On a toy's thumb stick, this piece joins the lever to the thumb cap and keeps the case's window closed while the stick tilts 28° each way. Heights count from the pivot. The lever is 4 mm across with flats 3 mm apart and ends at 11.7 mm. The window is 18.3 mm square with its corners rounded to 6.2 mm, and its inner edge lies 12.6 mm from the pivot at the middle of each side, 43° above the horizontal. Where this piece can reach it, the stick mechanism underneath stays within 10.8 mm of the pivot. Its flat top, through which the lever passes, lies at 4.1 mm. The cap's neck, 5.4 mm across, lands at 12.7 mm and has a 3.3 mm bore, 3 mm deep. A thumb may push 30 N sideways at 17.9 mm. 600,000 are needed a year, for indoor use.

A skirt shaped as part of a ball about the pivot keeps the same gap at every tilt. Its outer radius is 12.2 mm and its wall 1.1 mm, so it runs 0.4 mm under the window's edge and 0.3 mm over the mechanism. The rim lies 9° above the pivot. At full tilt along either axis it rises to 37°, still below the window's edge at 43°. Pushed into a corner, the stick may open a narrow slit there, which is to be tested.

It is moulded in ABS, which cements well. The socket follows the lever's flats with 0.06 mm play. Six small crush ribs reach 0.05 mm into the lever on each side and take up that play when it is pressed on.

A 3.2 mm stud centres the cap. Alone it would see 30 x 5.2 = 156 N mm, or 48 MPa, too much for ABS. Cemented across the full 5.4 mm neck, the joint sees about 10 MPa.

The model, in CadQuery:

```python
"""Stick dome."""

from math import sqrt
import cadquery as cq

SIDES = (-1, 1)
DOME_R, DOME_WALL, DOME_RIM = 12.2, 1.1, 1.9  # heights of the stick count from its pivot
NECK_R = 2.7
NECK_FOOT = 12.7
SOCKET_R, SOCKET_FOOT, SOCKET_PLAY, SOCKET_GRIP, CRUSH_R = 3.1, 7.1, 0.06, 0.1, 0.45
STUD_D = 3.2
STUD_TOP = 15.4
LEVER_D = 4
LEVER_FLATS = 3
LEVER_TOP = 11.7


def turned(*corners):
    """A body of revolution about z from corners (radius, height)."""
    body = cq.Workplane("XZ").polyline(corners).close().revolve()
    return body.rotate((0, 0, 0), (0, 0, 1), 22.5)


def peg(d0, z0, d1, z1):
    """A drafted round post or hole."""
    return turned((0, z0), (d0 / 2, z0), (d1 / 2, z1), (0, z1))


def ball_cap(radius, foot):
    """What stands above the height foot of a ball on the z axis."""
    return (
        cq.Workplane("XZ")
        .moveTo(0, foot)
        .lineTo(sqrt(radius ** 2 - foot ** 2), foot)
        .threePointArc((radius * sqrt(0.5), radius * sqrt(0.5)), (0, radius))
        .close()
        .revolve()
        .rotate((0, 0, 0), (0, 0, 1), 22.5)
    )


def flatted(d, flats, z0, z1):
    """The stick lever's end: round with two flats."""
    plane = cq.Workplane("XY", origin=(0, 0, z0))
    return plane.circle(d / 2).extrude(z1 - z0).intersect(
        cq.Workplane("XY").rect(2 * d, flats).extrude(2 * z1)
    )


def dome_room():
    across, flats = (size / 2 - SOCKET_GRIP / 2 + CRUSH_R for size in (LEVER_D, LEVER_FLATS))
    crush_ribs = (
        cq.Workplane("XY", origin=(0, 0, SOCKET_FOOT))
        .pushPoints(
            [(s * across, 0) for s in SIDES]
            + [(t * LEVER_D / 5, s * flats) for s in SIDES for t in SIDES]
        )
        .circle(CRUSH_R)
        .extrude(LEVER_TOP - SOCKET_FOOT)
    )
    return (
        ball_cap(DOME_R - DOME_WALL, DOME_RIM - 1)
        .cut(peg(2 * SOCKET_R - 0.1, SOCKET_FOOT, 2 * SOCKET_R + 0.1, DOME_R))
        .union(flatted(LEVER_D + SOCKET_PLAY, LEVER_FLATS + SOCKET_PLAY, SOCKET_FOOT, LEVER_TOP))
        .cut(crush_ribs)
        .union(peg(LEVER_D + 0.4, SOCKET_FOOT, LEVER_FLATS - 0.2, SOCKET_FOOT + 0.5))
    )


def make_stick_dome():
    neck = (
        turned(
            (0, DOME_R - 1.2),
            (NECK_R + 1.2, DOME_R - 1.2),
            (NECK_R + 0.03, DOME_R),
            (NECK_R, NECK_FOOT),
            (0, NECK_FOOT),
        )
        .edges(cq.selectors.NearestToPointSelector((0, 0, DOME_R)))
        .fillet(1)
    )
    # stud for the cap
    stud = (
        cq.Workplane("XY", origin=(0, 0, NECK_FOOT))
        .circle(STUD_D / 2)
        .extrude(STUD_TOP - NECK_FOOT)
        .faces(">Z")
        .chamfer(0.3)
    )
    return ball_cap(DOME_R, DOME_RIM).union(neck).union(stud).cut(dome_room())


result = make_stick_dome()
```
